A robot thumb's first segment holds the actuator that bends it. Datum: base hinge, middle plane; x to the tip, y the way it closes, z along the hinge, mm.

- Base: Ø2.46 pin at (0, 0), round a block 12.2 wide over its bushes. A return spring's leg needs a rest at (10, 2.6).
- Actuator: eye 3 thick on a Ø2.5 pin at (2.68, −5.5). Body x 15.4 to 43.9, y −10.9 to 13.9, z ±5.4; behind it a sensor as thick, x 6.2 to 15.4, y −10.9 to −0.1; before it a Ø8 nose to x 46.9, from which its Ø5 rod leaves forward near y=−5. It pushes the next segment with 150 N.
- Links pass on both sides, z 5.55 to 6.35. Their rear pin reaches up to 7.7 from the middle, with ends up to Ø4.5, and swings from (4.3, 10) to (9.2, 5.8) as the thumb closes.
- Next hinge: two Ø3.5 bushes at (55.5, 7), flanges seated 12.2 apart. Ø2 link pin at (55.68, 12.2), links 2.65 from the middle.
- Open stop: a Ø2.46 pivot halts at (53.2, 0). A spring loop of 0.6 wire hooks on its middle.
- Covers: M1.6 at (47.4, 9.4) and (42.8, −4.8), both sides.
- 15 N at (97, 11). 1,000 a year.

The actuator pushes back on its own rear eye and forward on the next segment, so this part must hold the eye and both hinges in place. I build a closed frame round the actuator, with the eye held on both sides. The thrust then stays in the middle plane and does not twist the thumb.

Two plates join the ends. Their inner faces stand at ±6.45, just clear of the links, and they are 1.25 mm thick. They are 12.6 mm deep, but only 8.4 mm beside the bridge, where their top edge drops to clear the links' rear pin. If the whole 150 N went through them there, 4.5 mm off their middle, it would make about 30 MPa, so stiffness matters more.

It is milled from 7075. The side view and all bores are cut while the block is solid, and then it is opened out from both edges.

A 2 mm bridge behind the actuator's body, over its sensor, joins the plates and gives the return spring's leg its rest. The head carries the front hinge, a narrow tongue for the link pin, and a solid face at x = 51.97 that stops the pivot. A 1.4 mm slit there lets the spring's loop through.

The model, in build123d:

```python
"""Thumb spine."""

import math
from build123d import *

def polar(radius, angle, about=(0, 0)):
    return (about[0] + radius * math.cos(math.radians(angle)), about[1] + radius * math.sin(math.radians(angle)))


def heading(a, b):
    return math.degrees(math.atan2(b[1] - a[1], b[0] - a[0]))


def behind(point, span, y):
    """The place at that y which lies span behind the point."""
    return (point[0] - math.sqrt(span**2 - (y - point[1]) ** 2), y)


PIVOT_D, PIN_D, BUSH_D = 2.5, 2, 3.5  # reamed bores
RUN = 0.04
END_PLAY = 0.05
PIVOT_THREAD = 1.6
PIVOT_THREAD_DEPTH = 3.6
BUSH_FLANGE_T = 0.6
MILL_R = 1.6
PITCH = {1.6: 0.35, 2: 0.4, 2.5: 0.45, 3: 0.5, 4: 0.7}
FOLDED_LENGTH = 44.7
FOLDED_EYE_R, FOLDED_EYE_HALF = 2.4, 1.5
ROD_END_REACH = 4.2
SHIM_T = 0.3  # picked from 0.18 to 0.42, so that the rod end is tight when its tongue lines up
ROD_REACH = SHIM_T + ROD_END_REACH
THUMB_ROD_OUT = 0.15
TONGUE_HALF = 2.6
LUG_R = 3
PIN_LUG_R = 2.1
THUMB_BASE = (0, 0)
THUMB_MIDDLE = (55.5, 7)
THUMB_LINK_PIN = (53.2, 0)
THUMB_ROD_PIN = polar(12.6, -106, THUMB_MIDDLE)  # the rod pushes the middle segment: 9.8 of stroke, and 14 to 17 N at the pad when stalled
THUMB_SERVO_EYE = behind(THUMB_ROD_PIN, FOLDED_LENGTH + THUMB_ROD_OUT + ROD_REACH, -5.5)
HEAD_PIN = polar(5.2, 88, THUMB_MIDDLE)
BLOCK_HALF = 5.5
SPINE_INNER, SPINE_OUTER, SPINE_FORK, SPINE_BRIDGE, SPINE_HEAD = 6.45, 7.7, (5.6, -3.45), (10, 14.5, 0.6, 2.6), (45, 48.2, 4, 11.5)
SPINE_HEAD_HALF, EYE_SEAT, HOOK_SLIT = 6.1, FOLDED_EYE_HALF + END_PLAY, ((59, 0), 8, 0.7)
SPINE_SCREWS = [(47.4, 9.4), (42.8, -4.8)]


def at_y(y):
    """Sketch coordinates x, z; it extrudes toward -y."""
    return Plane.XZ.offset(-y)


def upward(edges):
    face = Face(Wire(edges))
    return face if face.normal_at().Z > 0 else -face


def outline(*corners):
    """A polygon through corners (x, y) or (x, y, radius)."""
    points, ends, edges = [Vector(*c[:2]) for c in corners], [], []
    for k, corner in enumerate(corners):
        p = points[k]
        if len(corner) < 3 or not corner[2]:
            ends.append((p, None, p))
            continue
        a, b = (points[k - 1] - p).normalized(), (points[(k + 1) % len(points)] - p).normalized()
        half = math.acos(a.dot(b)) / 2
        run = corner[2] / math.tan(half)
        ends.append((p + a * run, p + (a + b).normalized() * corner[2] * (1 / math.sin(half) - 1), p + b * run))
    for (start, middle, end), following in zip(ends, ends[1:] + ends[:1]):
        if middle is not None:
            edges.append(Edge.make_three_point_arc(start, middle, end))
        if (following[0] - end).length > 1e-6:
            edges.append(Edge.make_line(end, following[0]))
    return upward(edges)


def rect(x0, x1, y0, y1, radius=0):
    return outline((x0, y0, radius), (x1, y0, radius), (x1, y1, radius), (x0, y1, radius))


def disc(centre, radius):
    return Pos(*centre) * Face(Wire.make_circle(radius))


def belt(*circles):
    """The outline of a band round circles (centre, radius), listed anticlockwise."""
    pairs = list(zip(circles, circles[1:] + circles[:1]))
    normals = [heading(a, b) - math.degrees(math.acos((ra - rb) / math.dist(a, b))) for (a, ra), (b, rb) in pairs]
    edges = []
    for k, ((a, ra), (b, rb)) in enumerate(pairs):
        wrap = (normals[k] - normals[k - 1]) % 360
        edges.append(Edge.make_three_point_arc(*(polar(ra, normals[k - 1] + wrap * f, a) for f in (0, 0.5, 1))))
        edges.append(Edge.make_line(polar(ra, normals[k], a), polar(rb, normals[k], b)))
    return upward(edges)


def tapped(mouth, d, depth):
    """A blind thread below the plane mouth, drilled two pitches deeper."""
    inward = Plane(mouth.origin, z_dir=-mouth.z_dir)
    return Solid.make_cylinder(d / 2, depth, inward) + Solid.make_cylinder((d - PITCH[d]) / 2, depth + 2 * PITCH[d], inward)


def thumb_spine_blank():
    """The side view, still solid between the plates' outer faces, and a head with the stop that the link pivot meets when the thumb is open."""
    (rear, front, low, top), (x, y) = SPINE_HEAD, THUMB_MIDDLE
    eye, stop = THUMB_SERVO_EYE[1] - FOLDED_EYE_R, THUMB_LINK_PIN[0] - (PIVOT_D - RUN) / 2
    plate = outline((-3.2, 3.2, 3.2), (-3.2, -1.5, 3.2), (0.6, eye, 2.4), (6, eye, 3), (12, -4.8, 6), (38, -4.8, 6), (41.8, -6.9, 2.2), (rear, -6.9, 2.1), (rear, low, MILL_R - 0.05),
                    (front + 0.4, low), (front + 1.3, top, 1.8), (44, top, 3), (38, 7.8, 6), (14.6, 7.8, 3), (12.2, 3.2, 2.2))
    with BuildPart() as spine:
        extrude(plate, SPINE_OUTER, both=True)
        extrude(outline((front - 1, low), (x + LUG_R, low, LUG_R), (x + LUG_R, y + LUG_R, LUG_R), (x - 5.4, y + LUG_R, 3), (front - 1, top)), SPINE_HEAD_HALF, both=True)
        extrude(outline((front - 2, low), (front, low, MILL_R - 0.05), (front, -1.2, 1), (stop, -1.2, 0.4), (stop, low, 2.2), (x, low), (x, y), (front - 2, y)), BLOCK_HALF, both=True)
        with BuildSketch() as tongue:
            add([belt((THUMB_MIDDLE, LUG_R), (HEAD_PIN, PIN_LUG_R)), rect(front, x, y, y + LUG_R)])
            fillet(tongue.vertices().sort_by_distance((x - LUG_R, y + LUG_R))[0], MILL_R)
        extrude(amount=TONGUE_HALF, both=True)
    return spine.part


# The thumb's first segment under its covers: a closed frame round the servo, so that the thrust lies in its middle plane
(fork, floor), (rear, front, low, high), (head, notch, chin, _) = SPINE_FORK, SPINE_BRIDGE, SPINE_HEAD
with BuildPart() as spine:
    add(thumb_spine_blank())
    extrude(at_y(0) * rect(fork, head, -SPINE_INNER, SPINE_INNER, 2.1), 15, both=True, mode=Mode.SUBTRACT)
    extrude(rect(head - 3, (head + notch) / 2, -10, chin), SPINE_INNER, both=True, mode=Mode.SUBTRACT)
    with BuildSketch(at_y(high)):
        add(rect(rear - 2.1, front + 2.1, -SPINE_INNER, SPINE_INNER))
        add([rect(*span, -SPINE_INNER, SPINE_INNER, 2.1) for span in ((0, rear), (front, head))], mode=Mode.SUBTRACT)
    extrude(amount=high - low)
    extrude(rect(-5, rear - 2, floor, 5), BLOCK_HALF + BUSH_FLANGE_T + END_PLAY, both=True, mode=Mode.SUBTRACT)
    extrude(rect(-5, rear - 2, -10, 0), EYE_SEAT, both=True, mode=Mode.SUBTRACT)
    extrude(disc(*HOOK_SLIT[:2]), HOOK_SLIT[2], both=True, mode=Mode.SUBTRACT)
    for at, d in ((THUMB_BASE, PIVOT_D), (THUMB_SERVO_EYE, PIVOT_D), (THUMB_MIDDLE, BUSH_D), (HEAD_PIN, PIN_D)):
        with Locations(at):
            Hole(d / 2)
    add([tapped(Plane((*at, side * SPINE_OUTER), z_dir=(0, 0, side)), PIVOT_THREAD, PIVOT_THREAD_DEPTH) for at in SPINE_SCREWS for side in (1, -1)], mode=Mode.SUBTRACT)

result = spine.part
```
